Around the three pins of a 16 A cord plug goes a rigid part that guides the plug onto an outlet, covers the pins and holds them. The outlet's nose is 28 x 20 mm and 20 mm long, in a recess 34 x 26 mm outside. With this part's rim as z = 0, the pins stand at (±6.5, 4) and (0, −4), 5 x 2 mm and 6 x 2 mm in section. Their round collars, 5.8 and 6.8 mm across, occupy z = 21 to 23 and come in from the cord's side.

Two soft PVC mouldings follow: a filling behind the pins, then a grip of 30.5 x 22.5 mm that starts at z = 21. Both must stay locked to this part when the pins are dragged forward with 60 N in all. Flame class V-0, pins at 70 °C, 200,000 a year.

Thin walls that must stay true beside warm pins call for a stiff plastic: PBT-GF30 V0, injection moulded.

The mouth is 29 x 21 mm at its floor, 19.5 mm deep, and opens slightly toward the rim. Outside it is 32.4 x 24.4 mm, which clears the recess. The walls run from 1.3 mm at the rim to 1.7 mm at the floor.

The floor is 3.5 mm thick. Its front 1.5 mm has slots 0.15 mm larger than the pins; behind them, round seats grip the collars by 0.05 mm and have a lead-in. The remaining web stops the collars going forward.

A cup with 1.2 mm walls stands behind the floor for the filling. Three holes through the floor widen from 3 to 4.4 mm toward the mouth, so the PVC in them forms rivets: 60 N over their 21 mm² of neck is 2.8 MPa. Four windows of 6 x 2 mm in the cup let the grip's PVC lock in too, at the cost of two slides.

CAD program (CadQuery, mm):

```python
"""Shroud. The sleeve round the blades, which are crimped first and then pressed into its floor."""

from math import radians, tan
import cadquery as cq

DRAFT = 0.6
SIDE_DRAFT = 2  # the inner mould's narrow sides, from its parting at y = 0
POLE_PITCH, EARTH_OFFSET = 13, 8
MOUTH_W, MOUTH_H, MOUTH_R, MOUTH_DEPTH = 29, 21, 1.2, 19.5
BLADE_T, BLADE_W, EARTH_W = 2, 5, 6  # the earth pin is 6 x 2; line and neutral are 5 x 2, for an outlet's narrower slots
SLOT_LEAD = 0.3
SHROUD_W, SHROUD_H, SHROUD_R, SHROUD_L, RIM_EDGE = 32.4, 24.4, 2.6, 21, 0.7
FLOOR_END, CUP, CUP_END, CUP_WALL = 23, (23, 17, 3), 26.5, 1.2
WINDOW_PITCH, WINDOW_W, WINDOW_L = 9, 6, 2
RIVETS, RIVET_D, RIVET_HEAD = [(8, -4), (-8, -4), (0, 4)], 3, 4.4
COLLAR_OVER, COLLAR_PRESS, BLADE_PLAY = 0.8, 0.05, 0.15  # a knurled collar is pressed into the shroud's floor from behind
POLES = {"Line": (POLE_PITCH / 2, EARTH_OFFSET / 2), "Neutral": (-POLE_PITCH / 2, EARTH_OFFSET / 2), "Earth": (0, -EARTH_OFFSET / 2)}
WIDTH = {"Line": BLADE_W, "Neutral": BLADE_W, "Earth": EARTH_W}
BLADE_AT = {pole: (-x, y) for pole, (x, y) in POLES.items()}


def level(z):
    return cq.Workplane("XY", origin=(0, 0, z))


def rounded(w, h, r):
    return cq.Sketch().rect(w, h).vertices().fillet(r).reset()


def section(z, w, h, r):
    """A rounded rectangle whose narrow sides lean away from the parting."""
    x = w / 2 - h / 2 * tan(radians(SIDE_DRAFT))
    points = [(w / 2, 0), (x, h / 2), (-x, h / 2), (-w / 2, 0), (-x, -h / 2), (x, -h / 2), (w / 2, 0)]
    outline = cq.Sketch().polygon(points).vertices(">Y or <Y").fillet(r).reset()
    return outline.moved(cq.Location((0, 0, z)))


def inner_form():
    """The room for the inner mould in the cup."""
    w, h, r = CUP
    lean = 2 * (CUP_END - FLOOR_END) * tan(radians(DRAFT))
    return (
        cq.Workplane("XY")
        .placeSketch(section(FLOOR_END, w - lean, h - lean, r), section(CUP_END, *CUP))
        .loft(ruled=True)
    )


def rivets():
    """Where the inner mould's PVC runs through the shroud's floor and locks it."""
    return [
        cq.Solid.makeCone(RIVET_HEAD / 2, RIVET_D / 2, FLOOR_END - MOUTH_DEPTH, cq.Vector(x, y, MOUTH_DEPTH))
        for x, y in RIVETS
    ]


def windows():
    """Two windows in each wide wall of the cup; the body's PVC fills them and fuses to the inner mould behind."""
    return (
        cq.Workplane("XZ", origin=(0, 0, FLOOR_END + WINDOW_L / 2))
        .pushPoints([(-WINDOW_PITCH / 2, 0), (WINDOW_PITCH / 2, 0)])
        .rect(WINDOW_W, WINDOW_L)
        .extrude(SHROUD_W, both=True)
    )


def shroud_form():
    w, h, r = CUP
    shroud = (
        level(SHROUD_L)
        .placeSketch(rounded(SHROUD_W, SHROUD_H, SHROUD_R))
        .extrude(-SHROUD_L, taper=DRAFT)
        .faces("<Z")
        .edges()
        .fillet(RIM_EDGE)
    )
    mouth = level(MOUTH_DEPTH).placeSketch(rounded(MOUTH_W, MOUTH_H, MOUTH_R)).extrude(-MOUTH_DEPTH, taper=-DRAFT)
    cup = (  # cup for the inner mould
        level(SHROUD_L)
        .placeSketch(rounded(w + 2 * CUP_WALL, h + 2 * CUP_WALL, r + CUP_WALL))
        .extrude(CUP_END - SHROUD_L, taper=DRAFT)
    )
    shroud = shroud.cut(mouth).union(cup).cut(inner_form())
    for rivet in rivets():
        shroud = shroud.cut(rivet)
    return shroud.cut(windows())


shroud = shroud_form()
for pole, place in BLADE_AT.items():
    seat = (WIDTH[pole] + COLLAR_OVER - COLLAR_PRESS) / 2
    shroud = (  # seat for the collar
        shroud.copyWorkplane(level(FLOOR_END))
        .pushPoints([place])
        .cskHole(2 * seat, 2 * (seat + SLOT_LEAD), 90, depth=FLOOR_END - SHROUD_L)
    )
    slot = (
        level(SHROUD_L)
        .pushPoints([place])
        .rect(WIDTH[pole] + BLADE_PLAY, BLADE_T + BLADE_PLAY)
        .extrude(MOUTH_DEPTH - SHROUD_L)
    )
    shroud = shroud.cut(slot)

result = shroud
```
